Under the neck of a small robot, one part has to hold the pan servo and also support the head bearing's outer ring from below. Heights count from the body's crown on the neck axis: the 25 x 37 x 7 mm bearing starts at +11.5 mm in a 37 mm bore open below, a circlip under it reaches 16.4 mm radius from +10.3 mm, and two M2.5 threaded bosses end at -6.5 mm, 28 mm to each side. The servo's case is 22.8 x 12.2 mm, its shaft sits on the axis 5.3 mm off the case's middle, its horn sweeps a 16 mm radius at +7 to +8.5 mm, its ears (holes 27.8 mm apart) rest at -6.5 mm, and its lead leaves one end; cables of 3.6 and 2.6 mm, plugs already fitted, pass up behind it; knocks tilt the bearing with 3.6 N·m, leaning presses 100 N down, the servo twists with 0.18 N·m; 50 a year.

Bearing and servo share one print, so a single pair of screws fixes both. It is ASA, printed on its plate with the sleeve upright.

The sleeve is 36.6 mm outside, which centres it in the bearing's bore, and its end meets the outer ring. Inside it is 33 mm, which clears the horn's tip by 0.5 mm, and it is widened to 34 mm near the top to clear the circlip's lugs.

The plate is 5 mm thick. A knock puts 80 N on the nearer screw, 11 mm beyond the servo's opening; the two strips beside it, 6.8 x 5 mm each, see 80 x 11 / 57 = 15 MPa if solid, along the layers, where the print briefly bears about 35. A first print should be knocked.

The servo drops in 4.2 mm ahead of its place, where a notch passes the lead, then slides back and is screwed down. A 5 mm slit in the side lets the finished cables be laid into their window, and a small post takes a tie that holds them still below the turning neck.

The model, in CadQuery:

```python
"""Servo cradle. Carries the servo; its sleeve holds the bearing's outer ring up from below"""

import math

import cadquery as cq

WALL, GAP = 2, 0.2
NECK_HEIGHT = 26.5
BEARING_OUTSIDE = 37
OUTER_LAND = 33
BEARING_FOOT = 11.5
CIRCLIP_THICKNESS = 1.2
CIRCLIP_FOOT = BEARING_FOOT - CIRCLIP_THICKNESS
SERVO_FOOT, SERVO_CASE, SERVO_OFFSET = -25, (22.8, 12.2, 22.5), 5.3
FLANGE_FOOT = 18.5
FLANGE_PITCH = 27.8
CRADLE_TOP, CRADLE_PLATE, CRADLE_SCREW_X = SERVO_FOOT + FLANGE_FOOT, 5, 28
SERVO_ENTRY, LEAD_NOTCH = 4.2, (1.6, 4)
CRADLE_WINDOW, CABLE_SLIT, CABLE_SLIT_ANGLE, TIE_POST_Y = (18, 8.9), 5, 238, -13.5
TIE_POST = (6.4, 2)
CLEARANCE = {1.6: 1.9, 2: 2.4, 2.5: 2.9}
PILOT = 1.8
SERVO_SCREWS = [(SERVO_OFFSET + side * FLANGE_PITCH / 2, 0) for side in (-1, 1)]

sleeve, underside = BEARING_OUTSIDE / 2 - GAP, CRADLE_TOP - CRADLE_PLATE
top = cq.Workplane("XY", origin=(0, 0, CRADLE_TOP))
bottom = cq.Workplane("XY", origin=(0, 0, underside))

servo_plate = (
    cq.Workplane("XY", origin=(0, SERVO_ENTRY / 2, underside))
    .box(CRADLE_SCREW_X, SERVO_CASE[1] + SERVO_ENTRY + 14, CRADLE_PLATE, centered=(False, True, False))
    .edges("|Z")
    .fillet(6)
)
cradle = (
    bottom.circle(sleeve)
    .extrude(BEARING_FOOT - underside)
    .faces(">Z")
    .edges()
    .chamfer(0.4)
    .union(bottom.slot2D(2 * CRADLE_SCREW_X + 15, 15).extrude(CRADLE_PLATE))
    .union(servo_plate)
    .cut(top.circle(OUTER_LAND / 2).extrude(NECK_HEIGHT))
)
# Room for the circlip's lugs
cradle = cradle.cut(
    cq.Workplane("XY", origin=(0, 0, CIRCLIP_FOOT - 1)).circle(OUTER_LAND / 2 + 0.5).extrude(NECK_HEIGHT)
)
cradle = cradle.cut(
    cq.Workplane("XY", origin=(0, SERVO_ENTRY / 2, CRADLE_TOP))
    .box(CRADLE_SCREW_X, SERVO_CASE[1] + SERVO_ENTRY + 1, NECK_HEIGHT, centered=(False, True, False))
)

# The cables' window, and a slit through which they are laid in from the side
window_x, window_y = CRADLE_WINDOW[0] / 2, CRADLE_WINDOW[1] - OUTER_LAND / 2
corner_y = -math.sqrt((OUTER_LAND / 2) ** 2 - window_x**2)
window = (
    bottom.moveTo(-window_x, window_y)
    .lineTo(window_x, window_y)
    .lineTo(window_x, corner_y)
    .threePointArc((0, -OUTER_LAND / 2), (-window_x, corner_y))
    .close()
    .extrude(CRADLE_PLATE)
    .edges("|Z")
    .fillet(2)
)
slit = (
    cq.Workplane("XY", origin=(sleeve, 0, underside))
    .box(2 * CABLE_SLIT, CABLE_SLIT, NECK_HEIGHT, centered=(True, True, False))
    .rotate((0, 0, 0), (0, 0, 1), CABLE_SLIT_ANGLE)
)
cradle = cradle.cut(window).cut(slit)

# Post for the cables' tie, which is reached from below. It hangs from the sleeve, and a bead keeps the tie on.
post = (
    cq.Workplane("XY", origin=(0, TIE_POST_Y, underside))
    .slot2D(*TIE_POST)
    .extrude(CRADLE_PLATE + WALL)
    .cut(
        cq.Workplane("XY")
        .box(TIE_POST[0], 1, 1)
        .rotate((0, 0, 0), (1, 0, 0), 45)
        .translate((0, TIE_POST_Y + TIE_POST[1] / 2, underside))
    )
)
arm_length = OUTER_LAND / 2 + TIE_POST_Y + 1
arm = (
    cq.Workplane("XY", origin=(0, TIE_POST_Y - arm_length / 2, CRADLE_TOP))
    .box(TIE_POST[0] - TIE_POST[1], arm_length, WALL, centered=(True, True, False))
)
bead = (
    cq.Workplane("YZ", origin=(0, TIE_POST_Y - TIE_POST[1] / 2, underside + 0.6))
    .circle(0.5)
    .extrude((TIE_POST[0] - TIE_POST[1] - 1) / 2, both=True)
)
cradle = cradle.union(post.union(arm).union(bead))

# The servo drops in forward of its place, where a notch lets its lead through, and then slides back.
cradle = (
    cradle.cut(
        top.center(SERVO_OFFSET, SERVO_ENTRY / 2)
        .rect(SERVO_CASE[0] + 2 * GAP, SERVO_CASE[1] + SERVO_ENTRY + 2 * GAP)
        .extrude(-CRADLE_PLATE)
    )
    .cut(
        top.center(SERVO_OFFSET - SERVO_CASE[0] / 2 - GAP, SERVO_ENTRY)
        .rect(2 * LEAD_NOTCH[0], LEAD_NOTCH[1])
        .extrude(-CRADLE_PLATE)
    )
    .cut(top.pushPoints(SERVO_SCREWS).circle(PILOT / 2).extrude(-CRADLE_PLATE))
    .cut(
        top.pushPoints([(-CRADLE_SCREW_X, 0), (CRADLE_SCREW_X, 0)])
        .circle(CLEARANCE[2.5] / 2)
        .extrude(-CRADLE_PLATE)
    )
)

result = cradle
```
